This socket brings three phases at 220 V and an earth into a servo motor. Datum: its centre on the housing's flat; x to the motor's rear, y up, z outward.

- Plug: fits round a 12 x 16.4 mm shroud; M2 screws at (0, ±12).
- Blades, 2.2 (x) by 0.6 mm: x = 3.1, y = ±1.625 and ±4.875, from z = 1.8 to 9.8. Earth, at +4.875, sits 0.5 higher.
- Two unwired 0.6 mm pins at (−3.4, ±3.25), z = 4.2 to 9.7.
- Housing: M2 threads at (±7, ±12), 2.6 deep; it ends at x = 10.3.
- Leads come up through a 6.2 x 14.2 window centred on x = 3.3. An earth screw and lug at (−3.4, −3.8) stand 3.0 high; their lead runs toward +y.
- Seal: 1.5 mm rubber cord round leads and screw.

IP67; dropped parcels break sockets. 30,000 a year.

Live parts call for a flame-rated plastic and dropped parcels for a tough one, so I mould the socket in PBT-GF30 V0 over its four blades and two pins. A floor 2 mm thick grips the blades.

Beneath it a hollow of 12.8 x 14.6 mm, 3.6 deep, gives room for the solder joints and clears the earth screw by 0.6 mm. A 1 mm wall hangs down between lug and phases. It stops at y = 2.4, so the earth lead can pass round its end to the window.

A rebate 1.15 mm deep round the hollow squeezes the cord by 23%. All four fixing screws lie outside it.

The base is 18.6 x 28.4 mm and spreads knocks over the flat. The shroud rises to 10.5 mm, so even the earth blade's tip stays 0.2 mm below its edge. Brass M2 inserts beside the shroud take the plug's screws, which will be undone often.

The part in build123d (millimetres):

```python
"""Power socket."""

import functools
import math
from build123d import *

POWER_BASE, POWER_BASE_H, POWER_DECK_H = (18.6, 28.4), 2.5, 4.6
POWER_DECK = [(9.3, 7.6), (4.6, 10.3), (2.6, 14.2)]
POWER_TAB = (4.2, 0.4)
POWER_SHROUD, POWER_H, POWER_FLOOR = (12, 16.4), 10.5, 5.6
POWER_SCREWS, INSERT_SPAN, INSERT = (14, 24), 24, (3, 3)
POWER_HOLLOW, POWER_HOLLOW_H, BARRIER_T, BARRIER_END = (12.8, 14.6), 3.6, 1, 2.4
BLADE_X, BLADE_PITCH, BLADE_W, BLADE_T, BLADE_Z = 3.1, 3.25, 2.2, 0.6, (1.8, 9.8)
EARTH_FIRST = 0.5  # the earth blade stands higher, to make first and break last
BRAKE_X, BRAKE_PITCH, BRAKE_PIN_X = -2.9, 6.5, -3.4
CONTACT_D = 0.6
CONTACT_L = 5.5
GASKET_CORD = 1.5
GASKET_SEAT = 1.15
GASKET_PLAY = 0.25
M2_HOLE = 2.3


def tan(degrees):
    return math.tan(math.radians(degrees))


def rounded_path(corners, closed=False):
    """Lines and arcs through corners, each a place and the radius that rounds it."""
    spots, edges, ends = [Vector(place) for place, _ in corners], [], []
    for k, (spot, (_, radius)) in enumerate(zip(spots, corners)):
        if not radius:
            ends.append((spot, spot))
            continue
        back, ahead = (spots[k - 1] - spot).normalized(), (spots[(k + 1) % len(spots)] - spot).normalized()
        leg = radius / tan(back.get_angle(ahead) / 2)
        ends.append((spot + back * leg, spot + ahead * leg))
    for k, (enter, leave) in enumerate(ends):
        if corners[k][1]:
            edges.append(Edge.make_tangent_arc(enter, spots[k] - enter, leave))
        if closed or k + 1 < len(ends):
            edges.append(Edge.make_line(leave, ends[(k + 1) % len(ends)][0]))
    return Wire(edges)


def outline(corners, plane=Plane.XY):
    """A face on plane, from corners (x, y) or (x, y, radius) that run anticlockwise."""
    return plane * Face(rounded_path([((c[0], c[1], 0), c[2] if len(c) > 2 else 0) for c in corners], closed=True))


def oblong(size, radius, z=0, grow=0, at=(0, 0)):
    """A rectangle with round corners at height z, grown on every side."""
    x, y = size[0] / 2 + grow, size[1] / 2 + grow
    return outline([(at[0] + i * x, at[1] + j * y, radius) for i, j in ((1, 1), (-1, 1), (-1, -1), (1, -1))], Plane.XY.offset(z))


def grid(size):
    return [(i * size[0] / 2, j * size[1] / 2) for i in (-1, 1) for j in (-1, 1)]


BLADES = [(BLADE_X, (k - 1.5) * BLADE_PITCH) for k in range(4)]  # U, V, W, earth
BRAKE_PINS = [(BRAKE_PIN_X, side * BRAKE_PITCH / 2) for side in (-1, 1)]


def wire_pin(diameter, length):
    with BuildPart() as pin:
        Cylinder(diameter / 2, length, align=(Align.CENTER, Align.CENTER, Align.MIN))
        chamfer(pin.edges().filter_by(GeomType.CIRCLE), 0.15)
    return pin.part


def gasket_room(hollow):
    return oblong(hollow, 2.2, grow=GASKET_CORD + 2 * GASKET_PLAY)


def blade_outline():
    """Tail, two notches that the plastic grips, and a pointed tip."""
    half, (foot, tip), grip = BLADE_W / 2, BLADE_Z, (POWER_HOLLOW_H + POWER_FLOOR) / 2
    side = [(half, foot, 0.3), (half, grip - 0.6), (half - 0.35, grip - 0.25), (half - 0.35, grip + 0.25), (half, grip + 0.6), (half, tip - 0.7), (half - 0.4, tip, 0.3)]
    return side + [(-c[0], *c[1:]) for c in reversed(side)]


def make_power_blade():
    with BuildPart() as blade:
        extrude(outline(blade_outline()), amount=BLADE_T)
    return blade.part


def make_contact_pin():
    return wire_pin(CONTACT_D, CONTACT_L)


BLADE_PLACES = [Pos(x, y + BLADE_T / 2, rise) * Rot(90, 0, 0) for (x, y), rise in zip(BLADES, (0, 0, 0, EARTH_FIRST))]
BRAKE_PIN_PLACES = [Pos(x, y, POWER_HOLLOW_H + 0.6) for x, y in BRAKE_PINS]


@functools.cache
def power_socket_body():
    """The power socket without the room of its contacts."""
    with BuildPart() as socket:
        extrude(oblong(POWER_BASE, 2.3), amount=POWER_BASE_H)
        extrude(oblong((POWER_TAB[0], 2), 0.4, at=(0, 1 - POWER_BASE[1] / 2 - POWER_TAB[1])), amount=POWER_BASE_H)
        quarter = [(x, y, 0.5) for x, y in POWER_DECK]
        upper = quarter + [(-x, y, r) for x, y, r in reversed(quarter)]
        extrude(outline(upper + [(-x, -y, r) for x, y, r in upper], Plane.XY.offset(POWER_BASE_H)), amount=POWER_DECK_H - POWER_BASE_H, taper=2)
        extrude(oblong(POWER_SHROUD, 1.6, POWER_DECK_H, 0.1), amount=POWER_H - POWER_DECK_H, taper=1)
        chamfer(socket.edges().group_by(Axis.Z)[-1], 0.25)
        # The well for the blades, and the two that the braked motor uses
        extrude(oblong((4.4, 14), 0.5, POWER_H, at=(BLADE_X - 0.2, 0)), amount=POWER_FLOOR - POWER_H, taper=1, mode=Mode.SUBTRACT)
        for side in (-1, 1):
            extrude(oblong((3.8, 3.9), 0.3, POWER_H, at=(BRAKE_X, side * BRAKE_PITCH / 2)), amount=POWER_FLOOR - POWER_H, taper=1, mode=Mode.SUBTRACT)
        # Slots and windows that core out the walls between the wells
        with BuildSketch(Plane.XY.offset(POWER_H)):
            with Locations((BRAKE_X, 0)), GridLocations(0, BRAKE_PITCH, 1, 3):
                Rectangle(3.8, 1)
        extrude(amount=-2.8, taper=0.6, mode=Mode.SUBTRACT)
        with BuildSketch(Plane.XY.offset(POWER_H)):
            with Locations((-0.15, 0)), GridLocations(0, 2.8, 1, 5):
                Rectangle(0.7, 1.3)
        extrude(amount=-0.8, mode=Mode.SUBTRACT)
        # Room for the leads and the earth screw, with a wall between the lug and the phases, and the gasket's rebate
        extrude(oblong(POWER_HOLLOW, 1), amount=POWER_HOLLOW_H, taper=1.5, mode=Mode.SUBTRACT)
        with BuildSketch(Plane.XY.offset(POWER_HOLLOW_H)):
            with Locations((0, BARRIER_END)):
                Rectangle(BARRIER_T, BARRIER_END + POWER_HOLLOW[1] / 2 + 1, align=(Align.CENTER, Align.MAX))
        extrude(amount=GASKET_SEAT - POWER_HOLLOW_H, taper=1)
        extrude(gasket_room(POWER_HOLLOW), amount=GASKET_SEAT, mode=Mode.SUBTRACT)
        with Locations([(x, y, POWER_BASE_H / 2) for x, y in grid(POWER_SCREWS)]):
            Cylinder(M2_HOLE / 2, POWER_BASE_H, mode=Mode.SUBTRACT)
        with Locations([(0, side * INSERT_SPAN / 2, POWER_DECK_H) for side in (-1, 1)]):
            Cylinder(INSERT[0] / 2, INSERT[1] + 0.6, align=(Align.CENTER, Align.CENTER, Align.MAX), mode=Mode.SUBTRACT)
    return socket.part


blade, pin = make_power_blade(), make_contact_pin()
with BuildPart() as socket:
    add(power_socket_body())
    with Locations(BLADE_PLACES):
        add(blade, mode=Mode.SUBTRACT)
    with Locations(BRAKE_PIN_PLACES):
        add(pin, mode=Mode.SUBTRACT)

result = socket.part
```
